- Sits between a glass door and the round steel bar outside it, where the door's stay is attached. Datum: the bar's axis.
- Bar: 20 mm diameter, with two M5 threads 24 mm apart along it.
- Glass: toughened, outer face flat, 44 mm from the bar's axis, with two 8 mm holes for the screws. The nylon bushes in these holes and the nylon pads between glass and metal are left out of the sizes here. The stay's shoe lies on the far side of the glass, 40 mm long, and its two screws run through to the bar.
- When someone bumps the open door, the stay pulls with 572 N: 477 N along the bar and 316 N away from it, at a pin 66 mm behind the bar's axis and 12 mm above it.
- The glass must be clamped, not bent.
- In plain view, wiped with cleaning agents.
- 12 a year.

Without something solid in the 34 mm gap, tightening the screws would pull the glass toward the bar and bend it. So the saddle is a simple strut: one block of 6061, milled, bored for the bar and left bare.

One end is a 20 mm hollow that fits the bar. The other is flat and faces the glass, with a nylon pad between, since bare metal can shatter toughened glass. The pad must be as thick as those at the bar's ends, or the glass bends. It is 40 mm long, to match the shoe, so that the glass is squeezed between equal lengths. The 14 mm width leaves over 4 mm beside each 5.5 mm screw hole.

The sideways pull tips the joint by 477 × 56 mm, about 27 N m at the bar's surface. Over the 24 mm between the screws that is 1.1 kN. With half of the direct pull, and 0.3 kN for the pin's height, one M5 sees about 1.5 kN, or 110 MPa, which it carries easily.

CAD program (OpenSCAD, mm):

```openscad
// Bar saddle. z along the bar, x from the bar's axis toward the pane.

$fn = 96;

EDGING_LIP = 2;
SADDLE = [40, 14];  // length, width
SHOE_SCREW = 12;
BAR_D = 20;
BAR_OUT = 42;
CLEAR = 5.5;  // M5
eps = 0.01;

length = SADDLE[0];
width = SADDLE[1];

module block(x0, x1, y0, y1, z0, z1) {
    translate([x0, y0, z0])
        cube([x1 - x0, y1 - y0, z1 - z0]);
}

difference() {
    block(BAR_D / 2 - 2, BAR_OUT + EDGING_LIP, -width / 2, width / 2, -length / 2, length / 2);

    // bar
    cylinder(d = BAR_D, h = length + 2 * eps, center = true);

    // shoe screws, along x
    for (z = [-SHOE_SCREW, SHOE_SCREW])
        translate([0, 0, z])
            rotate([0, 90, 0])
                cylinder(d = CLEAR, h = BAR_OUT + EDGING_LIP + eps);
}
```
